- Closes the open side of a robot's aluminium tub. That side usually faces the ground, so nothing may stand proud of the rim.
- Opening: 193.9 × 340.1 mm inside the walls. The supports will be welded at the depth that brings the lid flush.
- Supports, from the opening's centre: four tabs with M3 threads at x ±77.5, y ±160; two rests without threads on the long walls, 40 mm wide, reaching 16 mm inward, centred at y +10.
- Load: the laden robot, 13.6 kg, bumps onto a stone at 2 g, about 270 N on a small spot.
- Battery leads lie 5 mm below and must not be touched.
- Comes off for every charge. Outdoor use; 100 a year.

A flat plate is enough, because the supports do the work of stiffening ribs, and ribs would catch on the ground. I cut it by laser from 2.28 mm 5052-H32, then drill, countersink and tap it.

It measures 192.9 × 339.1 mm, which leaves 0.5 mm all round, so it passes the walls freely and still tolerates the welded tub's errors. Corners have a 2 mm radius.

A flush lid gives fingers nothing to lift it by, and the 0.5 mm gap is too narrow for them. So it has two M3 threads through it, at x ±88, y 0, over the rests: two of its own M3x8 screws, turned in until they touch the rests, stand 5.7 mm proud as handles. They go back into the tabs afterwards, so nothing stands proud in use. The rests reach from y -10 to +30, so threads at y 0 meet them even if the lid goes in end for end.

Four holes of 3.4 mm match the tabs. Their 90 degree countersinks, 6.8 mm across, take the whole M3 head, so the ground cannot grind it away. A stone's push presses the lid onto its supports and does not load the screws.

Under 270 N over the batteries I estimate 1.5 mm of deflection, still to be tested, against the 5 mm available.

CAD program (FreeCAD, mm):

```python
"""Lid. Lies flush inside the rim, on the four tabs and the two rests."""

import FreeCAD as App
import Part
from FreeCAD import Vector

WHEELBASE = 279.4
TUB_W = 200
FRONT_OVERHANG = 31.75
REAR_OVERHANG = 35
WALL = 3.04
LID_T, LID_GAP, LID_CORNER_R, LID_SCREW_X, LID_SCREW_IN = 2.28, 0.5, 2, 77.5, 13
TUB_L = WHEELBASE + FRONT_OVERHANG + REAR_OVERHANG
LID_SIZE = (TUB_W - 2 * (WALL + LID_GAP), TUB_L - 2 * (WALL + LID_GAP))
M3_CLEAR = 3.4
M3_SINK = 6.8
SIDES = (-1, 1)


def corners(pitch, centre=(0, 0)):
    """The four points of a rectangular hole pattern."""
    return [(centre[0] + s * pitch[0] / 2, centre[1] + t * pitch[1] / 2) for s in SIDES for t in SIDES]


LID_HOLES = corners((2 * LID_SCREW_X, TUB_L - 2 * LID_SCREW_IN))
LIFT_HOLES = [(s * 88, 0) for s in SIDES]  # over the rests, whichever way round the lid lies

lid = Part.makeBox(LID_SIZE[0], LID_SIZE[1], LID_T, Vector(-LID_SIZE[0] / 2, -LID_SIZE[1] / 2, 0))
lid = lid.makeFillet(LID_CORNER_R, [e for e in lid.Edges if e.BoundBox.ZLength > LID_T / 2])

for x, y in LID_HOLES:
    lid = lid.cut(Part.makeCylinder(M3_CLEAR / 2, LID_T + 2, Vector(x, y, -1)))
    # 90 degree countersink: as deep to its tip as its radius
    lid = lid.cut(Part.makeCone(0, M3_SINK / 2, M3_SINK / 2, Vector(x, y, LID_T - M3_SINK / 2)))
for x, y in LIFT_HOLES:  # M3: two of the lid's own screws serve here as handles
    lid = lid.cut(Part.makeCylinder(3 / 2, LID_T + 2, Vector(x, y, -1)))

result = lid
Part.show(result)
```
